This piece joins a gearmotor's shaft to the upper arm of a delta robot. Datum: where the shaft's axis crosses the arm's centre plane. The shaft is 12 mm in diameter and ends at that plane. Its 4 mm key stands 1.5 mm proud and runs from 2 to 25 mm from the plane. The motor's fixed bracket begins at 20 mm, on the same side.

The arm is an aluminium tube, 25 mm outside and 1.5 mm thick, pointing straight out from the shaft; its inner end can be cut to suit. The elbow lies 470 mm out.

The joint swings from 35° up to 70° down and reverses at every weed, with 27 N m at peak. Play here shows at the tool. The motor must come off without hurting the arm. Six a year.

Play of 0.02 mm at the shaft's 6 mm radius becomes 1.6 mm at the elbow, so a key alone won't do. I key the bore and also clamp it: a 1.6 mm slit runs through the tail, and two M5 screws, 12 mm behind the shaft's axis, draw it shut. They open again for service.

If the key took everything, 27 N m at 6.75 mm radius is 4.0 kN on 17 x 1.5 mm, or 157 MPa. 6061-T6 stands that, so I mill the hub from one 6061 block, 66 x 32 x 35 mm, and ream and broach the bore. It ends 19 mm from the arm's plane, 1 mm short of the bracket.

The tube is bonded into a socket 30 mm deep and 25.25 mm wide, which leaves an even film of epoxy. The socket stops 18 mm from the shaft's axis, so about 10 mm of metal remains beyond the keyway.

The part in FreeCAD (millimetres):

```python
"""Shoulder hub. The motor shaft comes in from +z, arm and key point to +x, and the clamp screws' heads lie underneath, toward +y."""

import FreeCAD as App
import Part
from FreeCAD import Vector

X, Y, Z = Vector(1, 0, 0), Vector(0, 1, 0), Vector(0, 0, 1)
PLATE = 10
M5_CLEAR = 5.5
LEAD_IN = 0.5
OUT_D = 12
KEY_W = 4
KEYWAY_TOP = 7.8
SHOULDER_FACE, HUB_SQ, HUB_TAIL, HUB_NOSE, SOCKET = 30, 32, 18, 48, 30
HUB_REACH = SHOULDER_FACE - PLATE - 1
SLIT, CLAMP_AT, CLAMP_SCREWS = 1.6, 12, (3.5, 13.5)  # two M5 screws draw the hub's slit tail shut on the shaft
ARM_D = 25
GLUE_GAP = 0.25


def drill(at, way, d, depth):
    """A hole from a point along a direction."""
    return Part.makeCylinder(d / 2, depth, Vector(*at), way)


def block(at, size):
    """A box that stands on a point."""
    x, y, z = at
    return Part.makeBox(*size, Vector(x - size[0] / 2, y - size[1] / 2, z))


def keyway(width, top, start, length):
    """A keyway toward +x in a bore along z."""
    return block((top / 2, 0, start), (top, width, length))


half = HUB_SQ / 2
width = half + HUB_REACH
part = Part.makeBox(HUB_TAIL + HUB_NOSE, HUB_SQ, width, Vector(-HUB_TAIL, -half, -half))
part = part.makeFillet(1, [e for e in part.Edges if e.BoundBox.ZLength > width / 2])
part = part.cut(drill((0, 0, -half), Z, OUT_D, width))
part = part.cut(drill((HUB_NOSE, 0, 0), -X, ARM_D + GLUE_GAP, SOCKET))
mouths = [
    e for e in part.Edges
    if isinstance(e.Curve, Part.Circle) and len(e.Vertexes) == 1 and abs(e.Curve.Center.x - HUB_NOSE + SOCKET) > 1
]
part = part.makeChamfer(LEAD_IN, mouths)
part = part.cut(keyway(KEY_W, KEYWAY_TOP, -half, width))
part = part.cut(block((-HUB_TAIL / 2, 0, -half), (HUB_TAIL, SLIT, width)))
for z in CLAMP_SCREWS:
    part = part.cut(drill((-CLAMP_AT, 0, z), Y, M5_CLEAR, half))
    part = part.cut(drill((-CLAMP_AT, 0, z), -Y, 5, half))

result = part.removeSplitter()
Part.show(result)
```
